At the end of each drone arm a small cast hood holds a potted, waterproof (IP67) strip of three LEDs, 8 mm apart, which shows the pilot the aircraft's heading from the edge of a field. The hood is open at the front and below, and this part closes both. Measured from the hood's back wall, the LED faces are 3 mm forward and the front edge 7 mm. The front window is 31 mm wide and runs 11 mm up from the underside. The hood is 46 mm wide. Two tapped M2.5 holes in its underside are 2.5 mm forward of the back wall and 19.7 mm to either side of the middle. The light should look like one broad patch, not three points. It faces rain, grit and crop spray, and must unscrew for a new lamp. We need 800 a year, four for each aircraft.

One L-shaped piece can close both openings and leave a single joint line, with the screws underneath. I mould it in light-stabilised natural polypropylene, which is milky, so that it scatters the light, stands knocks, and is common in sprayer parts. Opal polycarbonate would do the first two as well, but the aromatic solvents in some crop sprays craze and crack it, first round the screws. Polypropylene creeps under the screws' heads, so the screws have a nylon patch, which keeps them from turning out when their grip eases. The mould is cut about 1.5% larger than the lens, for the shrinkage.

The foot is 46 x 8 mm and 2 mm thick, with 2.9 mm holes for the M2.5 screws. From it a 2 mm wall rises 10.8 mm into the window. It is 30.6 mm wide, so it has at least 0.2 mm of room at each side and at the top. This gap is not sealed: spray can creep in, which the potted strip stands. Its inner face stands about 1.4 mm in front of the LEDs.

Seven upright flutes, 4 mm apart and 0.5 mm proud, spread the light sideways, the direction in which single points would show. They run upward like the wall, and both have 1° of draft, so the mould opens straight along them without slides. The gate is on the foot's rear edge, where its mark is hidden.

With three separate LEDs the lens would not give one broad patch. To blend them, a milky wall should stand about as far off as they are apart, 8 mm, and this one has 1.4 mm; flutes can't fill the dark between. Nearer than about 30 m, where the eye can part points 8 mm apart, three bright spots would show. The hood has no room for a wall further out, so I have asked the lamp's designer for a continuous strip (COB) instead, potted to IP67 and of the same size, 26 x 10 mm and 3 mm high. Its chips lie only about 2 mm apart under one band of phosphor, which glows along its whole length, and the lens softens the band's edges.

The model, in CadQuery:

```python
"""Lamp lens, of natural polypropylene. Closes the hood's window and underside.

z = 0 is the hood's underside, y = 0 its middle; its back wall is at x = 39.
TUB_BOTTOM (the underside) and WINDOW_TOP are heights on the casting; only their difference counts here.
"""

import cadquery as cq

M25_CLEAR = 2.9
TUB_BOTTOM = -16
HOOD_END, HOOD_HALF, LAMP_WALL_X, LAMP_HALF, WINDOW_TOP = 46, 23, 39, 16.5, -5
LENS_T, LENS_SCREW = 2, (41.5, 19.7)

front, half = HOOD_END - 0.6, LAMP_HALF - 1.2
lens = (
    cq.Workplane(origin=(LAMP_WALL_X - 1, 0, -LENS_T))
    .box(front - LAMP_WALL_X + 1.6, 2 * HOOD_HALF, LENS_T, centered=(False, True, False))
    .edges("|Z")
    .fillet(2)
    .faces(">Z")
    .workplane(origin=(0, 0, 0))
    .pushPoints([(LENS_SCREW[0], y) for y in (-LENS_SCREW[1], LENS_SCREW[1])])
    .hole(M25_CLEAR)
)
window = (
    cq.Workplane()
    .moveTo(front - LENS_T / 2, 0)
    .rect(LENS_T, 2 * half)
    .extrude(WINDOW_TOP - TUB_BOTTOM - 0.2, taper=1)
)
flutes = (  # flutes spread the light
    cq.Workplane()
    .pushPoints([(front - 0.6, y) for y in range(-12, 13, 4)])
    .circle(1.1)
    .extrude(WINDOW_TOP - TUB_BOTTOM - 0.6, taper=1)
)

result = lens.union(window).union(flutes)
```
